In a walking robot's ankle this block ties the front end of the roll axis to the foot, 800 a year. It holds a 12 × 28 × 8 ball bearing, already pressed on its journal, that lies 19 to 27 mm ahead of the ankle's centre on an axis 60 mm above the foot plate, and it is screwed down from below by two M5 screws 10 mm to each side and 24.5 mm ahead; pushing it over the bearing must not load the balls. The bearing presses down with up to 1.9 kN and pushes forward with up to 600 N, and when the toe rises by 30 degrees, with up to 10 degrees of roll, the block swings up between the shin's fork cheeks, 44 mm apart, toward a web that begins 5.8 mm ahead of the axis and 16.5 mm above it.

Because the block swings up between the cheeks while the foot may roll, its head is round about the bearing's axis. A radius of 20 mm leaves 2 mm to each cheek with the foot level and about 1 mm at 10 degrees of roll, about 0.6 mm to the web, and 6 mm of metal round the bearing. It is milled from 7075-T6 and anodised.

The seat is 28.02 mm, a sliding fit, so the block goes on by hand and retaining compound fills the play. The seat's floor catches the outer ring and takes the forward push. A raised disc on the front thickens that floor from 3 to 5 mm.

The block is 11 mm thick, with 3 mm of metal on each side of the M5 threads. Its foot widens to 46 mm. A 5 mm deep recess in front lightens it, and even if only the 13 mm flanks beside the recess carry the forward push, they see 600 × 40 / (26 × 11² / 6) = 46 MPa.

The part in CadQuery (millimetres):

```python
"""Toe block. A round head with a raised disc, on a broad foot with a recess in its front.
Origin on the floor, 80 under the ankle's centre; y points to the back, so the block lies at negative y. The foot plate's top is at z = 20."""

import cadquery as cq

PITCH = {2: 0.4, 2.5: 0.45, 3: 0.5, 4: 0.7, 5: 0.8, 6: 1, 8: 1.25}
ANKLE_Z = 80
LEAD = 0.5
PRESS = 0.02
BLOCK_Y, BLOCK_T, SOLE_T, FOOT_T = 19, 11, 10, 10
FOOT_BOLTS = [(x, -BLOCK_Y - BLOCK_T / 2) for x in (-10, 10)]

ANKLE_BEARING = (12, 28, 8)
BLOCK_SEAT = ANKLE_BEARING[1] + PRESS  # the block slides over its bearing, a 6001, with room for retaining compound

front, foot = -BLOCK_Y - BLOCK_T, SOLE_T + FOOT_T
half = [(20, ANKLE_Z + 20), (20, 64), (23, 61), (23, foot)]

block = (
    cq.Workplane("XZ", origin=(0, -BLOCK_Y, 0))
    .polyline(half + [(-x, z) for x, z in half[::-1]])
    .close()
    .extrude(BLOCK_T)
)
block = block.edges("|Y").edges(cq.selectors.BoxSelector((-21, front, 63), (21, -BLOCK_Y, 65))).fillet(3.1)
block = block.edges("|Y").edges(cq.selectors.BoxSelector((-24, front, 60.5), (24, -BLOCK_Y, 61.5))).fillet(3)
block = block.edges("|Y and >Z").fillet(19.9)

disc = cq.Workplane("XZ", origin=(0, front, ANKLE_Z)).circle(28 / 2).extrude(2)
recess = (
    cq.Workplane("XZ", origin=(0, front, (40 + 62) / 2))
    .rect(20, 62 - 40)
    .extrude(-5)
    .edges("|Y")
    .fillet(5.1)
)
block = block.union(disc).cut(recess)

block = (
    block.copyWorkplane(cq.Workplane("XZ", origin=(0, -BLOCK_Y, ANKLE_Z)))
    .circle(BLOCK_SEAT / 2)
    .cutBlind(ANKLE_BEARING[2])
    .copyWorkplane(cq.Workplane("XZ", origin=(0, -BLOCK_Y, ANKLE_Z)))
    .circle(22 / 2)
    .cutBlind(ANKLE_BEARING[2] + 0.5)
    .faces(">Y")
    .edges(cq.selectors.NearestToPointSelector((0, -BLOCK_Y, ANKLE_Z)))
    .chamfer(LEAD)
)

# Blind tapped holes, drilled three pitches deeper than the thread.
for d, depth in ((5, 13), (5 - PITCH[5], 13 + 3 * PITCH[5])):
    block = (
        block.copyWorkplane(cq.Workplane("XY", origin=(0, 0, foot)))
        .pushPoints(FOOT_BOLTS)
        .circle(d / 2)
        .cutBlind(depth)
    )

result = block
```
